- Thumb rest on a miniature joystick, used with wet gloves.
- Heights from the top of the joystick's case: stick's end 8.0 mm, pivot −1.6 mm, outer face of the grip's wall 2.8 mm.
- The stick is 2 mm round and smooth, and tilts 15 degrees every way.
- A soft boot round the stick reaches 3.8 mm.
- The nearest push-button's edge is 12 mm from the stick's axis; the cap must never touch it.
- Single use; 1,000 a year.

A thumb needs a broad, dished top that cannot reach the button. I choose 11 mm across with a dish 0.8 mm deep. The top stands 10.4 mm above the case. At full tilt its rounded edge moves out to about 8.0 mm from the upright axis, which leaves nearly 4 mm to the button.

The rim stops at 6.0 mm. Tilted, its low side stays about 1.5 mm off the grip's wall.

The stick is smooth, so the cap is bonded. A central boss runs 1.8 mm below the rim and ends 0.4 mm above the boot, which gives the bore 3.8 mm of length on the stick. The bore narrows from 2.14 to 2.03 mm: it starts easily and holds the cap straight while the adhesive sets.

ABS moulds and bonds well. The cap is hollow round the boss, so that no section is thick enough to sink, and the mould parts at the rim without slides.

The model, in CadQuery:

```python
"""Joystick cap, upright on Z; the top of the joystick's case lies at Z = 5."""

import cadquery as cq

PANEL_N = -16.6
KNOB_D = 11
KNOB_N = -32

STICK_D = 2
STICK_TOP = 13
BOOT_TOP = 8.8
CAP_TOP = PANEL_N - KNOB_N
CAP_RIM = CAP_TOP - 4.4

cap = (
    cq.Workplane("XZ")
    .polyline([
        (0, CAP_TOP - 0.8),
        (KNOB_D / 2 - 2, CAP_TOP),
        (KNOB_D / 2 - 0.15, CAP_TOP),
        (KNOB_D / 2, CAP_RIM),
        (KNOB_D / 2 - 1.2, CAP_RIM),
        (KNOB_D / 2 - 1.3, CAP_TOP - 1.8),
        (2.25, CAP_TOP - 2),
        (2.1, BOOT_TOP + 0.4),
        (STICK_D / 2 + 0.07, BOOT_TOP + 0.4),
        (STICK_D / 2 + 0.015, STICK_TOP),
        (0, STICK_TOP),
    ])
    .close()
    .revolve(360, (0, 0, 0), (0, 1, 0))
)

# the rim of the thumb dish, then the outer edge of the top
cap = cap.faces(">Z").edges(cq.selectors.RadiusNthSelector(0)).fillet(2)
cap = cap.faces(">Z").edges(cq.selectors.RadiusNthSelector(-1)).fillet(1.2)

result = cap
```
